Three live terminal pins leave a heater tray through its earthed steel front. This part insulates them from inside and stops them from turning. An insulating cap meets it from outside. Datum: inner face of the front, middle pin.

- Front: 2 thick, with 29 mm holes at heights 40, 0 and -40.
- Pins: 19 mm shank; behind the front, from 6 inward, a hexagon 22 across flats, two of which face sideways.
- The cap's sockets are 29 wide and end 9 outward from the datum. It is steatite too, used as fired.
- A nut on each pin clamps pin, front and cap together with 5 N·m.
- 400 V between pins; creepage to the front at least 6.3.
- Tray inside: 132 high. Air to 120 °C, with ribbons at up to 600 °C close by.
- 800 a year.

Heat and voltage call for a ceramic, and steatite can be dry pressed to this shape and used as fired. That saves grinding, but the fits must accept the kiln's scatter. At 1% the outer pins move by 0.4 mm; 1 mm of play on diameter gives 0.5 mm at each side. For the spigots that is too little: at 28 mm and fired 1% large, the outer ones reach 54 x 1.01 = 54.54 mm from the middle, while the sockets of a cap fired 1% small end at 54.5 x 0.99 = 53.96 mm. Such a pair misses by 0.58 mm, so the spigots are 26 mm; they reach 53 x 1.01 = 53.53 mm, and enter.

One block for all three pins, 42 x 122 x 10 mm, can't turn in the front, because three spigots of 26 mm pass its holes. They reach 8 mm out and enter the cap, so that no straight gap leads from a pin to the steel.

Each pin has a 20 mm bore and, behind it, a hexagon socket 23 mm across flats and 4 deep. The pin's corners measure 25.4 mm, so it turns only a little before the socket stops it.

The shortest way over the surface from a pin to the front runs across the spigot's end and down its side: 3 + 6 = 9 mm, over the 6.3 asked. All features open along one axis, as the press needs.

The model, in build123d:

```python
"""Bushing. Behind the tray's front; its sockets keep the pins from turning, and its spigots pass the sheet and enter the cap."""

from build123d import *

LAYER_PITCH = 40
LAYERS = [LAYER_PITCH * k for k in (1, 0, -1)]
PIN_SHANK = 19
PIN_FLATS = 22
PIN_SEAT = 6
BUSHING_W = 42
BUSHING_H = 122
BUSHING_T = 10
SPIGOT_D = 26  # enters the cap's sockets of 29, though the kiln may leave each part 1% off
SPIGOT_L = 8
FIRED_PLAY = 1
LOW = (Align.CENTER, Align.CENTER, Align.MIN)
CUT = Mode.SUBTRACT
MIDDLE = [(0, 0)]


def block(w, h, z0, z1, at=MIDDLE, mode=Mode.ADD, r=0):
    """Rectangular pads or pockets from z0 up to z1."""
    with BuildSketch(Plane.XY.offset(z0)) as outline:
        with Locations(*at):
            RectangleRounded(w, h, r) if r else Rectangle(w, h)
    extrude(outline.sketch, z1 - z0, dir=(0, 0, 1), mode=mode)


def boss(d, z0, z1, at=MIDDLE, mode=Mode.ADD):
    with Locations(*[(x, y, z0) for x, y in at]):
        Cylinder(d / 2, z1 - z0, align=LOW, mode=mode)


def drill(d, z0, z1, at=MIDDLE):
    boss(d, z0, z1, at, CUT)


def flatted(flats, z0, z1, at=MIDDLE, mode=Mode.ADD, rotation=0):
    with BuildSketch(Plane.XY.offset(z0)) as outline:
        with Locations(*at):
            RegularPolygon(flats / 2, 6, major_radius=False, rotation=rotation)
    extrude(outline.sketch, z1 - z0, dir=(0, 0, 1), mode=mode)


poles = [(0, y) for y in LAYERS]
with BuildPart() as p:
    block(BUSHING_W, BUSHING_H, -BUSHING_T, 0, r=12)
    boss(SPIGOT_D, 0, SPIGOT_L, poles)
    flatted(PIN_FLATS + FIRED_PLAY, -BUSHING_T, -PIN_SEAT, poles, CUT, 90)
    drill(PIN_SHANK + FIRED_PLAY, -BUSHING_T, SPIGOT_L, poles)

result = p.part
```
